Needed 300 times a year, this is the right side of a rocking chair's cane seat, 22 mm thick. Take the front joint on the seat's centreline as datum. The front rail meets it there, from 163 to 223 mm out; the rear rail meets it 304 mm back, from 150 to 211 mm out. The front rail has a 19 mm leg socket 37 mm ahead of the joint and 198 mm out. The cane's holes run from 174.5 mm out, 8 mm back, to 161.5 mm out, 296 mm back, in 18 steps, for bundles of 4.6 mm. The cane pulls inward with an estimated 1,540 N. A brace that holds the chair's back bears on the outer edge, centred 224 mm back and 216 mm out, on a plane that closes 5 degrees toward the rear; its end starts 208 mm back, and it pulls with 1,040 N. The front rail's edge moulding, a 10 mm quarter-round between 2 mm steps, should run on and end before it.

Two pulls shape this rail: the cane's, inward, and the brace's, up and back. It is routed from maple with the grain running front to back. Between 60 and 65 mm wide, it bends under the cane with 1,540 N × 0.304 m / 8 = 59 N m, or about 5 MPa.

Each end has two 10 mm dowels, which also resist the twist from the cane. Their holes are 31 mm deep here, so that the front dowels can stay short of the leg socket next door. At 770 N an end, two dowels see about 5 MPa in shear.

The outer edge has a flat at 5 degrees for the brace, with a 3.2 mm pilot hole, 28 mm deep, for its screw. The thumbnail moulding runs out about 70 mm ahead of the brace. Nineteen 5 mm holes take the cane, and the inner top edge is rounded to 2 mm so that it does not cut the strands.

The part in CadQuery (millimetres):

```python
"""Seat right rail.

x runs out from the seat's centreline, z up from its underside, and y back from its front edge, which lies 70 mm ahead of the front joint.
"""

from math import radians, sqrt, tan
import cadquery as cq

ROOM = 1  # for glue: under each pin's end
EASE = 2  # radius of eased edges
DOWEL_D, DOWEL_L = 10, 50  # stock beech dowel 10 x 50
DOWEL_SHIFT = 5  # into the side rails, to keep clear of the leg sockets
SEAT_SCREW_L = 40
PILOT_D = 3.2
BUTTON_SUNK = 4
CANE_HOLE = 5
PITCH = 16
MARGIN = 11.5  # from a row of holes to the opening
SEAT_T, SEAT_W = 22, 450
EAR, HIP_Y, HIP_R = 5, 257, 100  # it stands past the posts; its sides turn in
JOINT_Y, DOWEL_X = (70, 374), ((188, 208), (177, 197))  # at both ends of the side rails
CANE_Y, SEAT_ROWS, SEAT_COLUMNS = 46, 22, (22, 20)
UNDER_R = 4
THUMB_R, THUMB_STEP, THUMB_PILOT, THUMB_END = 10, 2, 12, 190  # thumbnail moulding
POST_W, POST_Y, SPAN = 25, 405, 363
BRACE_T = 17
BRACE_ANGLE = 5
SCROLL_Y = -110  # the seat's screw, along the brace
BRACE_X, BRACE_Y = SPAN / 2 + POST_W, POST_Y - ROOM
BRACE = cq.Location((BRACE_X, BRACE_Y, 0), (0, 0, 1), BRACE_ANGLE)

# The outer edge; a flat on the side takes the brace
slope = tan(radians(BRACE_ANGLE))
hip_x = BRACE_X + (BRACE_Y - HIP_Y) * slope
side_lean = (SEAT_W / 2 - hip_x) / HIP_Y

# The row of cane holes, and the opening beside it
front, rear = (n * PITCH / 2 for n in SEAT_COLUMNS)
cane_lean = (front - rear) / (SEAT_ROWS * PITCH)
side = [(front - k * PITCH * cane_lean, CANE_Y + k * PITCH) for k in range(SEAT_ROWS + 1)]


def opening_x(y):
    return front - (y - CANE_Y) * cane_lean - MARGIN * sqrt(1 + cane_lean**2)


def rounding(place, r, pilot_d):
    """Half of what a rounding cutter takes from a face at y = 0, the wood lying below."""
    edge = pilot_d / 2
    return (
        cq.Workplane(place)
        .moveTo(0, -r)
        .lineTo(edge, -r)
        .threePointArc((edge + r - r / sqrt(2), -r + r / sqrt(2)), (edge + r, 0))
        .lineTo(edge + r, r)
        .lineTo(0, r)
        .close()
    )


start, end = JOINT_Y
outline = [
    (SEAT_W / 2 - start * side_lean, start),
    (hip_x, HIP_Y),
    (BRACE_X + EAR, BRACE_Y - EAR / slope),
    (BRACE_X + EAR, end),
    (opening_x(end), end),
    (opening_x(start), start),
]
plan = cq.Sketch().polygon(outline + outline[:1]).vertices("not(<Y or >Y)").fillet(HIP_R).reset()

rail = (
    cq.Workplane("XY")
    .placeSketch(plan)
    .extrude(SEAT_T)
    .faces("<Z").edges("not(<Y or >Y or <X)").fillet(UNDER_R)
    .faces(">Z").edges("not(<Y or >Y)").fillet(EASE)
)

# The moulding runs out short of the braces
thumb_x = SEAT_W / 2 - THUMB_END * side_lean + (THUMB_PILOT / 2 - THUMB_STEP) * sqrt(1 + side_lean**2)
thumb_end = cq.Plane(
    origin=(thumb_x, THUMB_END, SEAT_T - THUMB_STEP),
    xDir=(-1, -side_lean, 0),
    normal=(-side_lean, 1, 0),
)
rail = rail.cut(rounding(thumb_end, THUMB_R, THUMB_PILOT).extrude(-THUMB_END))
rail = rail.cut(rounding(thumb_end, THUMB_R, THUMB_PILOT).revolve(360, (0, 0), (0, 1)))

# Cane holes
cane = [(x, y) for x, y in side if start < y < end]
rail = rail.cut(cq.Workplane("XY").pushPoints(cane).circle(CANE_HOLE / 2).extrude(SEAT_T))

# Dowel holes
for y, xs, way in zip(JOINT_Y, DOWEL_X, (1, -1)):
    rail = rail.cut(
        cq.Workplane("XZ", origin=(0, y + way * DOWEL_SHIFT, SEAT_T / 2))
        .pushPoints([(x, 0) for x in xs])
        .circle(DOWEL_D / 2)
        .extrude(DOWEL_L / 2 + ROOM, both=True)
    )

# For a screw that first passes through the brace
pilot = BRACE * cq.Location((0, SCROLL_Y, SEAT_T / 2), (0, 1, 0), 90)
rail = rail.cut(
    cq.Workplane(cq.Plane(pilot))
    .circle(PILOT_D / 2)
    .extrude(SEAT_SCREW_L - (BRACE_T - BUTTON_SUNK) + ROOM, both=True)
)

result = rail
```
